- Sliding floor for the electronics of a field robot, in a tunnel 362 wide and 81 high inside. It pulls out rearward by 475 and must then neither tip nor fall out. 5 a year.
- Datum: x from the middle, y rearward from the front pair of guide buttons.
- Guide buttons on the tunnel's floor: x ±150, y 0 and 506; necks 12, heads 22, their height made to suit.
- The tunnel's floor ends at y 591. Three M8 threads at y 579, x 0 and ±140, lock the drawer.
- Shut positions of what it carries, on M5 studs: computer, 2.4 kg and 66 high with its buffers, at (±110, 326 and 446); hub, 0.9 kg, at (45, 72 and 200); radio, 0.35 kg, at (−95, 72 and 200).
- A closing wall is welded on at y 523. With its fan and cable glands it weighs 0.4 kg.
- Pulled by a gloved hand. Damp air.

There is little height to spare and only 4 kg to carry, so a flat plate running under button heads replaces telescopic rails.

It is 358 × 650, which leaves 2 each side. Two slots, 13 wide, run on the rear buttons. Their front ends stop the drawer after 475, and the button heads hold its tail down. The front buttons enter two notches, flared to 19 so that they find their way when it is pushed home.

Drawn out, the plate, its closing wall and what it carries bring about 12 Nm to the edge of the tunnel's floor. With the slots, 332 of width remains there: 6 × 12,000 / (332 × 3²) = 24 MPa. So 3 mm of 5052 is enough; it welds well to the closing wall and resists damp.

A grip slot, 110 × 26, takes four gloved fingers outside the wall. Three 9 holes take the locking screws. Eight 5 holes take clinch studs, so the underside stays flush and slides.

CAD program (CadQuery, mm):

```python
"""Drawer."""

import cadquery as cq

sides = (-1, 1)
clear = {3: 3.4, 4: 4.5, 5: 5.5, 6: 6.6, 8: 9, 10: 11, 12: 13}
hull_front = -262
hull_rear = 700
cover_screws = [(x, y) for x in (-140, 0, 140) for y in (hull_front - 13, hull_rear + 13)]
computer_at = (0, 520)
computer_holes = [(a * 110, b * 60) for a in sides for b in sides]
hub_box_at = (45, 270)
hub_box_holes = [(0, b * 64) for b in sides]
radio_at = (-95, 270)
radio_holes = [(0, b * 64) for b in sides]
drawer_x, drawer_y, drawer_t, drawer_travel = 179, (120, 770), 3, 475  # the electronics slide out at the rear
drawer_grip, drawer_grip_y = (110, 26), 745
button_x = 150
button_y = (134, 640)
button_neck_d = 12


def around(at, holes):
    return [(at[0] + x, at[1] + y) for x, y in holes]


def drill(d, points, depth):
    return cq.Workplane("XY").pushPoints(points).circle(d / 2).extrude(depth)


drawer_studs, buffer_studs = around(hub_box_at, hub_box_holes) + around(radio_at, radio_holes), around(computer_at, computer_holes)
drawer_screws = cover_screws[1::2]


def make_drawer():
    """Shut, with the front buttons at y = 134 and the tunnel's floor at z = 0. Its notches slide under the heads of the front buttons. The rear buttons run in its slots, hold it down when it is drawn, and stop it."""
    r, front, (near, far), (grip_w, grip_l) = button_neck_d / 2 + 0.5, drawer_y[0], button_y, drawer_grip
    drawer = (
        cq.Workplane("XY")
        .center(0, sum(drawer_y) / 2)
        .rect(2 * drawer_x, drawer_y[1] - drawer_y[0])
        .extrude(drawer_t)
        .edges("|Z")
        .fillet(6)
    )
    slot_start, slot_end = far - drawer_travel - button_neck_d / 2, far + r + 1
    for x in (-button_x, button_x):
        notch = (
            cq.Workplane("XY")
            .moveTo(x - r - 3, front)
            .lineTo(x + r + 3, front)
            .lineTo(x + r, front + 6)
            .lineTo(x + r, near + 1)
            .threePointArc((x, near + r + 1), (x - r, near + 1))
            .lineTo(x - r, front + 6)
            .close()
            .extrude(drawer_t)
        )
        slot = (
            cq.Workplane("XY")
            .center(x, (slot_start + slot_end) / 2)
            .slot2D(slot_end - slot_start, 2 * r, 90)
            .extrude(drawer_t)
        )
        drawer = drawer.cut(notch).cut(slot)
    grip = cq.Workplane("XY").center(0, drawer_grip_y).slot2D(grip_w, grip_l).extrude(drawer_t)
    return (
        drawer.cut(grip)
        .cut(drill(clear[8], drawer_screws, drawer_t))
        .cut(drill(5, drawer_studs + buffer_studs, drawer_t))
    )


result = make_drawer()
```
